- Holds 47 spring contacts down in the control plug of a withdrawable breaker.
- Datum: the plug's floor (z), its middle contact (x), the middle of its low barriers (y).
- Contacts: 1.8 wide and 0.4 thick, flat on the floor, 4.8 mm apart.
- Between and beside them stand 48 barriers, 1.3 wide and 3.4 high, from x −112.8 to 112.8. They are PA6-GF30 and can be welded.
- Taller barriers leave y −6.7 to 7.3 free. Screw heads begin at x ±117.
- The fixed terminals slide past 7 mm above the floor.
- Each contact's arm presses up on its fixed terminal with about 2 N at y 21, for good. The terminal presses back, so the contact's foot pries up about y 6, where the arm leaves the floor.
- 400 V circuits; flame-retardant. 3,000 a year.

Forty-seven separate fixings would mean 141,000 a year, so one comb holds all the contacts at once.

It is a bar 232.8 mm long and 12.4 wide, which fits between the screw heads and the taller barriers. Its underside lies 0.4 mm above the floor, right on the contacts. Slots 1.9 mm wide pass over the barriers and leave teeth 2.9 mm wide, one on each 1.8 mm contact.

The slots end 3.5 mm above the floor, 0.1 mm over the barriers' tops, and there the comb is welded ultrasonically. Flat roofs that met the flat tops just as the teeth land on the contacts would leave nothing to melt. So each slot's roof has a pointed ridge, 1 mm wide, 0.5 mm high and 12 mm long. It meets its barrier while the teeth are still 0.4 mm above the contacts, and melts as the comb sinks on to them. The melt fills the 0.1 mm, which keeps it from holding the teeth up, and what is left over runs down beside the barrier.

Each terminal's 2 N acts 15 mm behind the edge about which the foot pries, which makes 30 N mm. If a tooth takes that only 3 mm in front of the edge, it bears 10 N. The 470 N from all the contacts is then spread over 48 welds of 1 x 12 mm, 0.8 MPa, which is little for this nylon. PA6-GF30 V0 matches the plug, as welding needs, and insulates the ways from each other.

2.5 mm of solid back remains above the slots. The top is then 6 mm over the floor, 1 mm below the passing terminals.

The part in build123d (millimetres):

```python
"""Plug clamp. Here y counts from the breaker's datum: the middle of the low barriers lies at y = 72.2."""

from build123d import *

ZERO = (0, 0)
SIDES = (1, -1)  # right, left
DRAFT = 1
WAY_PITCH = 9.6
ODD_XS = [(k - 11.5) * WAY_PITCH for k in range(24)]
BARRIER_XS = [x + s * WAY_PITCH / 4 for x in ODD_XS for s in SIDES]
PLUG_CLAMP_Y = (66, 78.4)
LOW_BARRIER = 3.4
RIDGE, MELT_ROOM = 0.5, 0.1  # height of the weld's ridges, and the gap over the barriers that their melt fills
PLUG_SCREWS = [(s * 121, 72.2) for s in SIDES]


def outline(*points, r=0):
    """A polygon; a third number at a corner, or r for all of them, rounds it."""
    area = sum(a[0] * b[1] - a[1] * b[0] for a, b in zip(points, points[1:] + points[:1]))
    with BuildSketch(mode=Mode.PRIVATE) as sketch:
        Polygon(*[p[:2] for p in (points if area > 0 else points[::-1])], align=None)
        for p in points:
            if radius := p[2] if len(p) > 2 else r:
                fillet(sketch.vertices().sort_by_distance((*p[:2], 0))[0], radius)
    return sketch.sketch


def rect(u0, u1, v0, v1, r=0):
    return outline((u0, v0), (u1, v0), (u1, v1), (u0, v1), r=r)


def rects(width, height, *centres):
    with BuildSketch(mode=Mode.PRIVATE) as sketch:
        with Locations(*centres or [ZERO]):
            Rectangle(width, height)
    return sketch.sketch


def pad(axis, start, end, *sketches, draft=0, r=0, mode=Mode.ADD):
    """Extrudes sketches along an axis; with draft they narrow from start to end, and r rounds the end."""
    plane = {"x": Plane.YZ.offset(start), "y": Plane.XZ.offset(-start), "z": Plane.XY.offset(start)}[axis]
    depth = start - end if axis == "y" else end - start
    bases = [face if face.normal_at().Z > 0 else -face for sketch in sketches for face in sketch.faces()]
    prisms = [Solid.extrude(face, (0, 0, abs(depth))) for face in bases]
    if draft:
        prisms = [prism.draft(prism.faces().sort_by(Axis.Z)[1:-1], Plane.XY, draft) for prism in prisms]
    if r:
        prisms = [prism.fillet(r, prism.faces().sort_by(Axis.Z)[-1].edges()) for prism in prisms]
    add([plane * (prism if depth > 0 else prism.mirror(Plane.XY)) for prism in prisms], mode=mode)


def cut(axis, start, end, *sketches, draft=0, r=0):
    pad(axis, start, end, *sketches, draft=draft, r=r, mode=Mode.SUBTRACT)


with BuildPart() as clamp:
    pad("z", LOW_BARRIER + 2.6, 0.4, rect(-116.4, 116.4, *PLUG_CLAMP_Y, 1), draft=DRAFT)
    roof = LOW_BARRIER + MELT_ROOM
    cut("z", 0.4, roof, rects(1.9, 20, *[(x, PLUG_SCREWS[0][1]) for x in BARRIER_XS]), draft=2)
    pad("y", PLUG_CLAMP_Y[0] + 0.2, PLUG_CLAMP_Y[1] - 0.2, *[outline((x - RIDGE, roof), (x + RIDGE, roof), (x, roof - RIDGE)) for x in BARRIER_XS])  # they melt on the barriers

result = clamp.part
```
